Front half of a toy robot's hollow left arm, which swings 60° outward eleven times a minute. Datum: shoulder axis at the arm's seam; x outward, y rearward, z up; mm.

- Pivot: a fixed boss, Ø7.2, along y.
- Body: the root turns in a slot that reaches to y −3.75 and is 18.8 across, in a shoulder ball of R9.
- Drive: a cone at (−8.0, 1.1) moves straight down 11.4. It is Ø4.2 at y −4.1 and 2.4 high toward the rear, with 30° flanks, on a sprung finger. A forced arm must push it out unharmed.
- Gearbox: keep within R14.4 of the axis on the inboard side.
- Rear half: meets at y 0. Tapping screws 2.3 × 8 come from it at (10.8, −11) and (21, −28.8), through recesses Ø4.85, 1 deep.
- Hand: leaves at (23.2, −37.9), leaning 17° outward; neck 7 × 10, flange 8.2 × 13 inside.
- Two 0.8 leads pass through.
- 300,000 a year.

Drive, pivot and shell all meet in a root only 3.5 mm thick on this side of the seam, so that is where the design starts. At this volume the half is moulded in ABS with 1.6 mm walls, 1.4 in the root, which leave the inside free for the leads.

The root is a disc 18 mm across with a 7.5 mm bore, a loose fit on the boss. A lever 6.6 mm wide points inboard and ends in an arc of R13.6, 0.8 mm inside the gearbox's limit. Its face has a V groove for the cone, 2.1 mm deep, which leaves 1.4 mm of floor. As the arm rises, the cone's distance from the axis grows from 8.1 to 13.0 mm, so the groove runs out through the lever's end. The sloping flanks let a forced arm press the cone out.

Two posts, 4.6 mm across, stand 1 mm past the seam. They enter the other half's recesses and line the halves up before the screws bite. The wrist opening traps the hand's flange. The flange starts 2 mm inside the arm, and at its front end its two lower corners would cut into the rounded corners inside the wall, the outboard one by about 0.3 mm and the inboard one by about 0.1 mm. So the wall is relieved at both, 0.15 mm past the flange's sides and end and 0.1 mm below it, which leaves about 1.5 mm of wall. The rear half's designer is asked for the same relief at the flange's rear end.

The model, in build123d:

```python
"""Left arm front."""

import functools
import math
from build123d import *

FRONT, REAR = -1, 1  # the sides of the seam, along y
WALL = 1.6
DRAFT, CORE_DRAFT = 1, 0.6  # degrees, on the skin and on hidden bosses and pockets
SHUT_OFF = 3.5  # degrees, on the edges of openings, where the mould's halves shut on each other
GROOVE_W, GROOVE_DEEP = 0.6, 0.35
PILOT_D, CLEAR_D, POST_D = 1.9, 2.6, 4.6
WELL_D, WELL_BORE = 7.1, 4.8
SPIGOT = 1  # the post enters the well so far
SEAT = SPIGOT + WALL  # from the well's end to the screw's head
SHOULDER_R = 9
ROOT_HALF = 3.5
PIVOT_BORE = 7.5
HUB_D = 10.2
SWING = 60
ARM_FORK = 8
ARM_FORK_R = 13.6
FORK_W = 6.6
ROUNDING = [(0, 0), (0.3, 0.04), (0.58, 0.17), (0.8, 0.39), (0.94, 0.68), (1, 1)]  # height, share of an edge's rounding
UPPER_ARM = [(12, 3, 1.5, 4), (18.5, -7.5, 5, 4), (21, -15.3, 1, 0.8), (9.3, -24.3, 1.5, 4), (3.5, -16.5, 4, 4), (2.3, -10.5, 1, 0.8)]
ELBOW = [(17, -11, 1, 3.5), (24, -22, 1, 0.8), (15, -29.5, 1, 3.5), (7.6, -19, 1, 0.8)]
FOREARM = [(25, -13.2, 2, 4.5), (29.3, -24.5, 6, 4.5), (29.3, -36, 1.2, 0.8), (16.4, -39.9, 2, 4.5), (10.8, -32.5, 4, 4.5), (10, -25.3, 1.2, 0.8)]
ARM = [(UPPER_ARM, 9.5), (ELBOW, 8.3), (FOREARM, 10.5)]  # each with half its depth
ARM_PANELS = [[(1, -14.5), (12, -6.3), (16.5, -15), (5, -24)], [(8.5, -30.7), (23.4, -19.6), (25.8, -26), (25.6, -34.2), (12.5, -38.2)]]  # lines that run on over the inner edge
ARM_SCREWS = [(10.8, -11), (21, -28.8)]
ARM_NECK_ANGLE, ARM_NECK_W, WIRE_NOTCH_ANGLE = -40, 9.6, 160
WRIST, WRIST_ANGLE = (23.2, -37.9), 17
WRIST_NECK, WRIST_FLANGE = (7, 10), (8.2, 13)  # across, deep
END_PLAY = 0.3
THROW = 5.7
STROKE = 2 * THROW
ARM_LEVER = STROKE / (math.tan(math.radians(ARM_FORK)) + math.tan(math.radians(SWING - ARM_FORK)))
SLIDER_FOOT_Y = -4.1
CONE_D, CONE_HIGH, CONE_FLANK = 4.2, 2.4, 30  # the cone on the slider that drives the arm; it rides out of the arm's groove when the arm is forced


def tan(degrees):
    return math.tan(math.radians(degrees))


def polar(r, degrees):
    return r * math.cos(math.radians(degrees)), r * math.sin(math.radians(degrees))


def oblong(x0, x1, z0, z1):
    return [(x0, z0), (x1, z0), (x1, z1), (x0, z1)]


def spoke(angle, r0, r1, width):
    """The outline of a bar that runs out from the origin."""
    c, s = polar(1, angle)
    return [(r * c - w * s, r * s + w * c) for r, w in oblong(r0, r1, -width / 2, width / 2)]


def moved_in(outline, gaps):
    """The corners of an outline whose edges are each moved in by their gap."""
    edges = list(zip(outline, [*outline[1:], outline[0]]))
    turn = math.copysign(1, sum((b[0] - a[0]) * (b[1] + a[1]) for a, b in edges))
    lines = []
    for (a, b), gap in zip(edges, gaps):
        n = Vector(b[1] - a[1], a[0] - b[0]).normalized() * turn
        lines.append((n.X, n.Y, n.X * a[0] + n.Y * a[1] + gap))
    return [((c * e - f * b) / (a * e - d * b), (a * f - d * c) / (a * e - d * b)) for (a, b, c), (d, e, f) in zip([lines[-1], *lines], lines)]


def block(x0, x1, y0, y1, z0, z1):
    return Solid.make_box(abs(x1 - x0), abs(y1 - y0), abs(z1 - z0), Plane((min(x0, x1), min(y0, y1), min(z0, z1))))


def rod(at, y0, y1, d, taper=0):
    """A round along y, d across at y0, that narrows by taper degrees a side."""
    plane = Plane((at[0], y0, at[1]), x_dir=(0.6, 0, 0.8), z_dir=(0, y1 - y0, 0))
    if taper:
        return Solid.make_cone(d / 2, d / 2 - abs(y1 - y0) * tan(taper), abs(y1 - y0), plane)
    return Solid.make_cylinder(d / 2, abs(y1 - y0), plane)


def slab(outline, y0, y1, taper=0, r=0):
    """An outline in x and z, extruded along y from y0, with corners of radius r."""
    face = Face(Wire.make_polygon([(x, y0, z) for x, z in outline]))
    if r:
        face = face.fillet_2d(r, face.vertices())
    if face.normal_at().Y * (y1 - y0) < 0:
        face = -face
    return Solid.extrude_taper(face, (0, y1 - y0, 0), taper) if taper else Solid.extrude(face, (0, y1 - y0, 0))


def strut(outline, y0, other, y1):
    """A leg that leans or tapers from one outline to another."""
    return Solid.make_loft([Wire.make_polygon([(x, y, z) for x, z in corners]) for corners, y in ((outline, y0), (other, y1))], ruled=True)


def groove(path, side, skin, width=GROOVE_W):
    """The cutter for a line along a wire on the seam's plane, as deep as the inset skin."""
    return Solid.extrude(Face(path.offset_2d(width / 2, closed=True)), (0, side * 45, 0)).cut(skin)


def line(points):
    return Wire.make_polygon([(x, 0, z) for x, z in points], close=False)


def within(features, side, skin):
    """Bosses and ribs, ended in the middle of the wall."""
    return features[0].fuse(*features[1:]).cut(block(-70, 70, 0, side * 60, -70, 200).cut(skin))


def well(at, end, reach=40):
    return rod(at, end, reach, WELL_D, -CORE_DRAFT)


def well_holes(at, end, reach=40):
    return [rod(at, end + SEAT, reach, WELL_BORE, -CORE_DRAFT), rod(at, end, end + SEAT, CLEAR_D), rod(at, end, end + SPIGOT, POST_D + 0.25)]


def post(at, top, foot):
    return rod(at, top, foot, POST_D, -CORE_DRAFT)


def pilot(at, mouth, floor):
    return rod(at, mouth, floor, PILOT_D, CORE_DRAFT)


def pebble(outline, high, side, inset=0):
    """A half body on an outline, whose edges round over toward a flat face."""
    wires, past = [], 0.5 * bool(inset)
    for rise, draw in ROUNDING:
        y = rise * (high - inset + past) - past
        corners = moved_in(outline, [inset + draw * max(row[3] - inset / 2, 0.4) + y * tan(DRAFT) for row in outline])
        corners = [Vector(x, side * y, z) for x, z in corners]
        bends = []
        for a, b, c, row in zip([corners[-1], *corners], corners, [*corners[1:], corners[0]], outline):
            before, after = (b + (p - b) * min(row[2] / (p - b).length, 0.45) for p in (a, c))
            bends.append((before, b, after))
        wires.append(Wire([e for a, b in zip(bends, [*bends[1:], bends[0]]) for e in (Edge.make_bezier(*a), Edge.make_line(a[2], b[0]))]))
    return Solid.make_loft(wires)


ORIGIN = (0, 0)
AT_WRIST = Pos(WRIST[0], 0, WRIST[1]) * Rot(0, -WRIST_ANGLE, 0)


@functools.cache
def arm_body(side, inset=0):
    upper, *lower = [pebble(outline, high, side, inset) for outline, high in ARM]
    past, high = -side * 0.4 * bool(inset), side * (ROOT_HALF - inset * 0.85)
    root = rod(ORIGIN, past, high, 2 * (SHOULDER_R - inset * 0.85), DRAFT)
    neck = slab(spoke(ARM_NECK_ANGLE, 4, 14, ARM_NECK_W - inset * 1.7), past, high, DRAFT)
    return upper.cut(rod(ORIGIN, -side, side * 20, 2 * (SHOULDER_R + 0.4 + inset), -DRAFT)).fuse(*lower, root, neck)


def arm_openings(side):
    """The wrist, with room for the hand's flange, and in the rear half the notch for the lamp's leads."""
    wide, deep = WRIST_NECK
    cuts = [AT_WRIST * slab(oblong(-wide / 2 - 0.05, wide / 2 + 0.05, -4, 2.8), side * (deep / 2 + 0.1), -side, -SHUT_OFF)]
    wide, deep = WRIST_FLANGE  # it starts 2 inside the arm, and its lower corners need relief in the wall's rounded corners
    cuts.append(AT_WRIST * slab(oblong(-wide / 2 - 0.15, wide / 2 + 0.15, 1.9, 3.45), 0, side * (deep / 2 + 0.15), CORE_DRAFT))
    return cuts + [slab(spoke(WIRE_NOTCH_ANGLE, 6.5, 11, 2.6), 2, -1, -SHUT_OFF)] * (side == REAR)


def arm_fork():
    """The lever that points inward from the arm's root."""
    return slab(spoke(180 - ARM_FORK, 4.5, ARM_FORK_R + 1, FORK_W), 0, -ROOT_HALF, DRAFT).intersect(rod(ORIGIN, 0, -ROOT_HALF, 2 * ARM_FORK_R, DRAFT))


def arm_groove():
    """A V in the lever's face, for the slider's cone."""
    ends = []
    for y in (-ROOT_HALF, SLIDER_FOOT_Y + CONE_HIGH + END_PLAY):
        half = CONE_D / 2 - (y - SLIDER_FOOT_Y) * tan(CONE_FLANK) + 0.1
        ends += [spoke(180 - ARM_FORK, ARM_LEVER - half - 0.2, 20, 2 * half), y]
    return strut(*ends)


@functools.cache
def arm_half(side):
    with BuildPart() as half:
        add(arm_body(side))
        add([groove(line(panel), side, arm_body(side, GROOVE_DEEP)) for panel in ARM_PANELS], mode=Mode.SUBTRACT)
        add(arm_body(side, WALL), mode=Mode.SUBTRACT)
        add(arm_openings(side), mode=Mode.SUBTRACT)
        add(rod(ORIGIN, 0, side * (ROOT_HALF - 0.5), HUB_D, -CORE_DRAFT))
        if side == FRONT:
            add(arm_fork())
            add(arm_groove(), mode=Mode.SUBTRACT)
            add(within([post(at, SPIGOT, -15) for at in ARM_SCREWS], side, arm_body(side, WALL / 2)))
            add([pilot(at, SPIGOT, -7.5) for at in ARM_SCREWS], mode=Mode.SUBTRACT)
        else:
            add(within([well(at, 0, 15) for at in ARM_SCREWS], side, arm_body(side, WALL / 2)))
            add([hole for at in ARM_SCREWS for hole in well_holes(at, 0, 15)], mode=Mode.SUBTRACT)
        add(rod(ORIGIN, side * ROOT_HALF, 0, PIVOT_BORE, -CORE_DRAFT), mode=Mode.SUBTRACT)
    return half.part


result = arm_half(FRONT)
```
